- Job: support the right half of a microplate that a robot lowers onto an open stage, and stop it from shifting to the right.
- Origin: centre of the plate's underside; x right, y toward the centrifuge, z up, in mm.
- Plate: 127.76 in x, 85.48 in y, up to 200 g, resting on its rim. Side play about 0.3.
- Bracket below: top face at z -5.2, x 42 to 52, y 27 to 50, with M3 threads at (47, 38.5) and (47, 31).
- Two locating pins with 3 mm press-in studs stand at (47, ±45.1).
- A gripper finger rises past the plate's right side, beyond x 58, and reaches back to y 26.
- The loader's head passes inside x 30. Parked, it stands in front of y -50.
- The robot's gripper needs everything above z 10.
- Wiped with 70% ethanol; 200 a year.

The plate rests on its rim, so the rail is a bar 98 mm long that crosses both long sides and leaves room for a pin beyond each. It is 10 mm wide and 5.2 mm thick, milled from 6061-T6 and anodised. It overhangs the bracket, but a quarter of the plate's weight at the front rim bends it only 0.5 x 68³ / (3 x 69,000 x 117) = 0.006 mm.

The side stop stands on an arm at y 34 to 42. That is 8 mm beyond the fingertip; further forward, the closing finger would strike it.

The stop's face is at x 64.2, which leaves 0.3 mm beside the plate. A 1.5 mm bevel at its top guides in a plate set down up to 1.8 mm off. It is 6 mm high, below the robot's gripper.

The bracket screws are countersunk, because the plate lies over them.

The part in CadQuery (millimetres):

```python
"""Right stage rail, in the machine's coordinates: the brief's origin lies at (0, -100, 88.2)."""

import cadquery as cq

SIDES = (1, -1)
NEST_X = 64.2
NEST_Y = 43.1
NEST_Z = 88.2
LEAD_IN = 1.5
STAGE_Y, STAGE_X, STAGE_Z, BRACKET_Y, PIN_D, STUD = -100, (42, 52), 83, (-73, -50), 4, 3
STAGE_MID, BRACKET_MID, STAGE_PITCH, STOP_Y, STOP_H = sum(STAGE_X) / 2, sum(BRACKET_Y) / 2, 7.5, (-66, -58), 6
STAGE_PINS = [(STAGE_MID, STAGE_Y + s * (NEST_Y + PIN_D / 2)) for s in SIDES]
STAGE_SCREWS = [(STAGE_MID, BRACKET_MID - k * STAGE_PITCH) for k in (0, 1)]
SCREW_D = 3
CLEARANCE = {2: 2.4, 3: 3.4, 4: 4.5, 5: 5.5, 6: 6.6}


def about(middle, size):
    return middle - size / 2, middle + size / 2


def nest_tab(face, thickness, floor, height):
    """The section of a wall that locates a plate, with its lead-in."""
    return [(face + u, floor + v) for u, v in ((0, 0), (thickness, 0), (thickness, height), (LEAD_IN, height), (0, height - LEAD_IN))]


(x0, x1), (y0, y1), tip = STAGE_X, about(STAGE_Y, 98), NEST_X + 3
thickness = NEST_Z - STAGE_Z

rail = (
    cq.Workplane("XY", origin=(0, 0, STAGE_Z))
    .moveTo(STAGE_MID, STAGE_Y)
    .rect(x1 - x0, y1 - y0)
    .extrude(thickness)
    .edges("|Z")
    .fillet(2)
)
arm = (
    cq.Workplane("XY", origin=(STAGE_MID, STOP_Y[0], STAGE_Z))
    .rect(tip - STAGE_MID, STOP_Y[1] - STOP_Y[0], centered=False)
    .extrude(thickness)
)
inner_corners = cq.selectors.BoxSelector(
    (x1 - 1, STOP_Y[0] - 1, STAGE_Z), (x1 + 1, STOP_Y[1] + 1, NEST_Z)
)
rail = rail.union(arm).edges("|Z").edges(inner_corners).fillet(3)

# side stop of the SBS footprint
stop = (
    cq.Workplane("XZ", origin=(0, STOP_Y[1], 0))
    .polyline(nest_tab(NEST_X, tip - NEST_X, NEST_Z, STOP_H))
    .close()
    .extrude(STOP_Y[1] - STOP_Y[0])
)

top = cq.Workplane("XY", origin=(0, 0, NEST_Z))
result = (
    rail.union(stop)
    .copyWorkplane(top)
    .pushPoints(STAGE_PINS)
    .hole(STUD)
    .copyWorkplane(top)
    .pushPoints(STAGE_SCREWS)
    .cskHole(CLEARANCE[SCREW_D], 2 * 1.12 * SCREW_D, 90)
)
```
